A robot's turret needs a piece that strikes the end stop on the base below it.

- Datum: the turret's axis, and its underside as height zero.
- Seat: an upright slot in the skirt, 32.03 mm wide, open below and above, 44 mm high at its floor and 33 mm at the skirt's outside. Its floor is at 146 mm radius, the skirt's outside at 165 mm.
- Threads: two M8 in the slot's floor, at heights 10 and 27 mm.
- Target: the end of a slider at 167 mm radius, centred 23 mm below the underside. A tube 32 mm across backs it.
- Clearance below the underside: the fixed collar reaches 157 mm radius. Nothing may pass beyond 175 mm, or lower than 44 mm.
- Load, sideways from either side: 11.5 kN from the drive; 62 kN once, in a run-in at full speed.
- 400 a year, in a dry factory.

The blow is sideways, so the slot's walls should take it and the screws only hold the piece in. The body is therefore 32 mm wide and fills the slot for 36 mm of height, or 33 mm at the skirt's outside. Its sides stay as the bar comes: the play is 0.03 mm at full size, and 0.19 mm if the bar is 0.16 mm under, as h11 allows. The screws have 0.5 mm all round in their holes, so the walls still take the blow.

Below the underside only a finger remains, 13 mm thick, between 159 and 172 mm radius. It clears the collar by 2 mm and hangs 31 mm down. It meets the tube's end between 7 and 31 mm down, so the lever is about 19 mm. At 62 kN the root sees 62,000 x 19 / (13 x 32² / 6) = 530 MPa. Plain C45 would bend; 42CrMo4 bought hardened and tempered holds, and needs no heat treatment after milling.

Bright bar is milled on both faces: a step behind the finger, and two 14 mm counterbores 8 mm deep that sink the M8 heads. It is tumbled and blackened.

The part in build123d (millimetres):

```python
"""Turret dog. x runs outward from the slot's floor, 146 from the turret's axis; the turret's underside is at z = 232."""

import math
from typing import NamedTuple
from build123d import *

FRONT = (1, 0, 0)
REAR = (-1, 0, 0)
NEAR = (0, 1, 0)
STOCK = 3  # on the machined faces of castings
LEAD_IN = 0.8
BREAK = 0.5  # chamfer of turned edges
RING_SQUEEZED = 0.78
PITCH = {3: 0.5, 4: 0.7, 5: 0.8, 6: 1, 8: 1.25, 10: 1.5, 12: 1.75, 16: 2}
CLEAR = {3: 3.4, 4: 4.5, 5: 5.5, 6: 6.6, 8: 9, 10: 11, 12: 13.5, 16: 18}
FOOTED = (Align.CENTER, Align.CENTER, Align.MIN)


def plane(at, way):
    """The plane through at that looks along way."""
    return Plane(at, x_dir=NEAR if way[0] and not way[1] else FRONT, z_dir=way)


def on(at, way, turn=0):
    return plane(at, way).location * Rot(0, 0, turn)


def step(at, way, far):
    return tuple(a + w * far for a, w in zip(at, way))


def polar(r, angle):
    return r * math.cos(math.radians(angle)), r * math.sin(math.radians(angle))


def hull(circles, grow=0.0):
    """The outline stretched round circles (x, y, r), listed anticlockwise."""
    circles = [(x, y, r + grow) for x, y, r in circles]
    if len(circles) == 1:
        return Face(Wire.make_circle(circles[0][2], Plane(circles[0][:2])))
    pairs = list(zip(circles, circles[1:] + circles[:1]))
    normals = [math.degrees(math.atan2(b[1] - a[1], b[0] - a[0]) - math.acos((a[2] - b[2]) / math.dist(a[:2], b[:2]))) for a, b in pairs]
    rim = lambda c, angle: Vector(c[:2]) + Vector(polar(c[2], angle))
    edges = []
    for (a, b), first, last in zip(pairs, normals, normals[1:] + normals[:1]):
        edges.append(Edge.make_line(rim(a, first), rim(b, first)))
        edges.append(Edge.make_three_point_arc(rim(b, first), rim(b, first + (last - first) % 360 / 2), rim(b, last)))
    return Face(Wire(edges))


def oblong(x, y, length, width, r):
    """The corner circles of a rounded rectangle."""
    return [(x + i * (length / 2 - r), y + j * (width / 2 - r), r) for i, j in ((1, 1), (-1, 1), (-1, -1), (1, -1))]


def spun(at, way, points):
    """The solid of a half section (r, along)."""
    section = Face(Wire.make_polygon([(r, 0, z) for r, z in points]))
    return plane(at, way) * Solid.revolve(section, 360, Axis.Z)


class Facing(NamedTuple):
    """A flat face that is milled right across."""
    name: str
    at: tuple
    way: tuple
    size: tuple
    high: float = STOCK + 3


class Seat(NamedTuple):
    """A milled bore or pocket with its floor at at. size, cored: a diameter, or (length, width, corner). A fit has a lead-in; a spigot stands in its middle."""
    name: str
    at: tuple
    way: tuple
    size: float | tuple
    high: float
    cored: float | tuple = 0
    fit: bool = False
    spigot: float = 0
    lead_in: bool = True


class Undercut(NamedTuple):
    """Round recesses behind an edge, from points up by high. The cutter comes in from entries."""
    name: str
    points: list
    way: tuple
    d: float
    high: float
    entries: list


class Seal(NamedTuple):
    """The room of an O-ring under the face at at. The ring lies on its inner wall, is squeezed by 22% and fills 72%."""
    name: str
    at: tuple
    way: tuple
    bore: float
    cord: float

    @property
    def deep(self):
        return round(RING_SQUEEZED * self.cord, 2)

    @property
    def walls(self):
        return self.bore / 2, self.bore / 2 + 1.4 * self.cord

    @property
    def place(self):
        return on(step(self.at, self.way, -self.deep / 2), self.way)


class BackChamfer(NamedTuple):
    """The lead-in at a bore's far mouth, which is cut through the bore."""
    name: str
    at: tuple
    way: tuple
    d: float


class Holes(NamedTuple):
    """Holes from points into the piece. kind: "drill", "ream" or "tap" (d is then the thread, deep its length). over: cast metal above the mouth. point: it ends in the drill's point."""
    name: str
    points: list
    way: tuple
    d: float
    deep: float
    kind: str = "drill"
    through: bool = False
    over: float = 0
    point: bool = False

    def screws(self, lift=0.0):
        return [on(step(p, self.way, lift), self.way) for p in self.points]


def cleared(name, points, way, m, deep, over=0):
    return Holes(name, points, way, CLEAR[m], deep, "drill", True, over)


def tap_drill(m):
    return round(m - PITCH[m], 1)


def drilled_depth(holes):
    return holes.deep + 2.5 * PITCH[holes.d]


def cutters(cut):
    """The metal that one machined feature takes away."""
    if isinstance(cut, Facing):
        return [plane(cut.at, cut.way) * Pos(-cut.size[0] / 2, -cut.size[1] / 2) * Solid.make_box(*cut.size, cut.high)]
    if isinstance(cut, Undercut):
        return [Solid.make_cylinder(cut.d / 2, cut.high, plane(p, cut.way)) for p in cut.points]
    if isinstance(cut, Seal):
        inner, outer = cut.walls
        return [spun(cut.at, cut.way, [(inner, -cut.deep), (outer, -cut.deep), (outer, BREAK), (inner, BREAK)])]
    if isinstance(cut, BackChamfer):
        return [spun(cut.at, cut.way, [(0, LEAD_IN), (cut.d / 2, LEAD_IN), (cut.d / 2 + LEAD_IN + STOCK, -STOCK), (0, -STOCK)])]
    if isinstance(cut, Seat) and isinstance(cut.size, tuple):
        return [plane(cut.at, cut.way) * Solid.extrude(hull(oblong(0, 0, *cut.size)), (0, 0, cut.high))]
    if isinstance(cut, Seat):
        r, inner = cut.size / 2, cut.spigot / 2
        mouth = [(r, cut.high - LEAD_IN), (r + LEAD_IN, cut.high)] if cut.fit and cut.lead_in else [(r, cut.high)]
        nose = [(inner - BREAK, cut.high), (inner, cut.high - BREAK)] if inner else [(0, cut.high)]
        return [spun(cut.at, cut.way, [(inner, 0), (r, 0), *mouth, *nose])]
    half = [(0, cut.over), (cut.d / 2, cut.over), (cut.d / 2, -cut.deep - 0.5 * cut.through)]
    if cut.kind == "tap" and not cut.through:
        half += [(tap_drill(cut.d) / 2, -cut.deep), (tap_drill(cut.d) / 2, -drilled_depth(cut))]
    return [spun(p, cut.way, half + [(0, half[-1][1] - 0.3 * cut.d * cut.point)]) for p in cut.points]


def machine(*work):
    """Takes the faces and seats off the piece in hand, and then its holes."""
    for name in dict.fromkeys(cut.name for cut in work if not isinstance(cut, Holes)):
        add([solid for cut in work if cut.name == name and not isinstance(cut, Holes) for solid in cutters(cut)], mode=Mode.SUBTRACT)
    if holes := [solid for cut in work if isinstance(cut, Holes) for solid in cutters(cut)]:
        add(holes, mode=Mode.SUBTRACT)


TURRET_Z = 232  # underside of the turret
DOG_1_WIDTH = 32
DOG_1_SCREWS = (242, 259)
DOG_1_THICK, DOG_1_STEP, DOG_1_ENDS, DOG_1_GRIP = 26, 13, (201, 268), 18  # it lies in the turret's slot, and its finger hangs down beside the collar
DOG_1_HOLES = cleared("turret", [(DOG_1_GRIP, 0, z) for z in DOG_1_SCREWS], FRONT, 8, DOG_1_GRIP)
TURRET_DOG_WORK = [
    *(Facing(name, (x, 0, sum(DOG_1_ENDS) / 2), way, (DOG_1_WIDTH + 2, DOG_1_ENDS[1] - DOG_1_ENDS[0] + 2), 1) for name, x, way in (("back", 0, REAR), ("front", DOG_1_THICK, FRONT))),
    Seat("finger", (DOG_1_STEP, 0, TURRET_Z - 20), REAR, (DOG_1_WIDTH + 14, 40, 6), DOG_1_STEP),
    *(Seat("counterbore", p, FRONT, 14, DOG_1_THICK - DOG_1_GRIP) for p in DOG_1_HOLES.points), DOG_1_HOLES,
]

with BuildPart() as dog:
    with Locations((DOG_1_THICK / 2, 0, DOG_1_ENDS[0])):
        Box(DOG_1_THICK, DOG_1_WIDTH, DOG_1_ENDS[1] - DOG_1_ENDS[0], align=FOOTED)
    machine(*TURRET_DOG_WORK)

result = dog.part
```
